A drone's camera gimbal, 1.6 kg in all, hangs from this part. Above are four spacers with M3 studs, 6 mm long, on a 76 mm circle; 28 mm below their faces lies the top of the yaw motor, 46 mm across, with four M3 threads on a 20 mm circle and a 10 mm locating spigot, 1.5 mm high, round its hollow shaft. A 4 mm cable has to come in from one side, through a rubber sleeve grommet that fits a 10 mm hole, and go down that shaft, the motor's screws are reached from above through a 46 mm opening, and hard landings treble the weight; 100 a year.

The load is small: 1.6 × 9.81 × 3 = 47 N. What decides the shape is getting from a wide bolt circle to a narrow one while leaving room for a cable and a screwdriver.

A cup with a rim does both. I turn it from 6061, so the motor's locating hole is true to the body, then drill and tap it in a jig. The body is 46 mm across, like the motor, with a 1.5 mm wall. Inside there are 43 mm for the driver and for the cable's bend.

The floor is 4 mm thick, with four 3.4 mm holes and a 10 mm hole in the middle that takes the motor's spigot and passes the cable. Another 10 mm hole, halfway up the wall, lets the cable in.

The rim is 88 mm across and 4 mm thick, tapped M3 for the studs, so there are no nuts below. A 3 mm cone blends it into the thin wall.

CAD program (build123d, mm):

```python
"""Yaw mount. Z = 0 is the top of the yaw motor, and Z points up; the spacers' faces are at Z = 28."""

import math
from build123d import *

M3 = 3
M3_CLEAR = 3.4
LEAD_IN = 0.4
LINED_WAY_D = 10  # cable ways: the wall's takes a sleeve grommet, the floor's takes the motor's spigot
MOUNT_FLANGE_D = 88
MOUNT_FLANGE = 4
MOUNT_D = 46
MOUNT_WALL = 1.5
MOUNT_H = 28
MOUNT_FLOOR = 4
MOUNT_CIRCLE = 76
MOUNT_WAY_Z = 14
TORQUER_CIRCLE = 20  # four M3 screws into the yaw motor


def polar(radius, angle):
    return radius * math.cos(math.radians(angle)), radius * math.sin(math.radians(angle))


def circle_of(diameter, count=4, start=45):
    return [polar(diameter / 2, start + 360 * k / count) for k in range(count)]


def half_section(profile, plane=Plane.XZ):
    """The face that a turned piece is revolved from, of (radius, place along the axis) corners."""
    with BuildSketch(plane) as section:
        Polygon(*profile, align=None)
    return section.sketch


def discs(diameter, points, plane=Plane.XY):
    with BuildSketch(plane) as pattern:
        with Locations(*points):
            Circle(diameter / 2)
    return pattern.sketch


HANGERS = circle_of(MOUNT_CIRCLE)
TORQUER_HOLES = circle_of(TORQUER_CIRCLE)
MOUNT_OUTSIDE = [(MOUNT_D / 2 - LEAD_IN, 0), (MOUNT_D / 2, LEAD_IN), (MOUNT_D / 2, MOUNT_H - MOUNT_FLANGE - 3),
                 (MOUNT_D / 2 + 3, MOUNT_H - MOUNT_FLANGE),
                 (MOUNT_FLANGE_D / 2 - 1, MOUNT_H - MOUNT_FLANGE), (MOUNT_FLANGE_D / 2, MOUNT_H - MOUNT_FLANGE + 1), (MOUNT_FLANGE_D / 2, MOUNT_H)]
MOUNT_INSIDE = [(MOUNT_D / 2 - MOUNT_WALL, MOUNT_H), (MOUNT_D / 2 - MOUNT_WALL, MOUNT_FLOOR), (LINED_WAY_D / 2, MOUNT_FLOOR), (LINED_WAY_D / 2, 0)]

with BuildPart() as mount:
    revolve(half_section(MOUNT_OUTSIDE + MOUNT_INSIDE), Axis.Z)
    extrude(discs(M3_CLEAR, TORQUER_HOLES), MOUNT_FLOOR, mode=Mode.SUBTRACT)
    extrude(discs(M3, HANGERS), MOUNT_H, mode=Mode.SUBTRACT)
    extrude(discs(LINED_WAY_D, [(0, MOUNT_WAY_Z)], Plane.YZ), MOUNT_D, mode=Mode.SUBTRACT)

result = mount.part
```
